Behind the window of our outdoor oil gauge we need a ring that carries the glass, holds the dial down and keeps rain out to IP55.

Heights start at the ledge in the body. The recess above it is 109 mm in diameter, and the bezel closes it at 15 mm, metal on metal; rain can creep through that joint. The dial is 100 mm across, flush with the ledge, with marks out to 41 mm radius. The glass is 107 mm across and 4 mm thick, and its underside must end up at 9.3 mm. It must not touch metal.

On the glass lies a flat gasket, 106.5 mm outside, 97 mm inside and 2 mm thick, of 50 Shore A rubber. It has nothing else to centre it. Both rings should be squeezed by about 15%. The bezel's opening is 97 mm.

Expect -30 to +90 °C and sunlight. We need 3,000 a year.

Silicone stays elastic from -30 to +90 °C and withstands sunlight. The ring is pressed in a mould that parts on its outside, so no flash line crosses a sealing face.

It is 11 mm high when free and 9.3 mm when the bezel is down, a squeeze of 1.7 / 11 = 15%. The same force passes through the thin gasket above the glass. A tall ring gives more easily than a thin one, so this one is harder, 60 Shore A against 50.

At the bottom it reaches in to 91 mm diameter, to hold the dial's outer 4.5 mm and leave the marks in view. The inside widens to 97 mm at the glass, to match the bezel's opening.

A 1 mm lip rises 5.3 mm round the glass. It keeps the glass off the metal and centres the gasket, and ends 0.4 mm below the bezel, so it isn't pinched. The outside tapers toward the bottom, to enter the recess.

CAD program (build123d, mm):

```python
"""Window seal. Holds the dial's edge down and carries the glass; its lip keeps the glass off the metal and centres the bezel gasket."""

from build123d import *

RECESS_D = 109
WINDOW_D = 97
GLASS_D = 107
LIP_H = 5.3
SEAL_ID = 91
SEAL_H = 11


def outline(*corners, plane=Plane.XZ):
    """A closed sketch through the corners; a third number rounds that corner."""
    with BuildSketch(plane) as sketch:
        Polygon(*[c[:2] for c in corners], align=None)
        for x, y, radius in (c for c in corners if len(c) == 3):
            fillet(sketch.vertices().sort_by_distance((x, y, 0))[0], radius)
    return sketch.sketch


glass, recess, lip = GLASS_D / 2, RECESS_D / 2, SEAL_H + LIP_H
with BuildPart() as part:
    revolve(outline((SEAL_ID / 2, 0), (glass, 0), (recess, SEAL_H - 1), (recess, lip), (glass, lip), (glass, SEAL_H), (WINDOW_D / 2, SEAL_H)), Axis.Z)

result = part.part
```
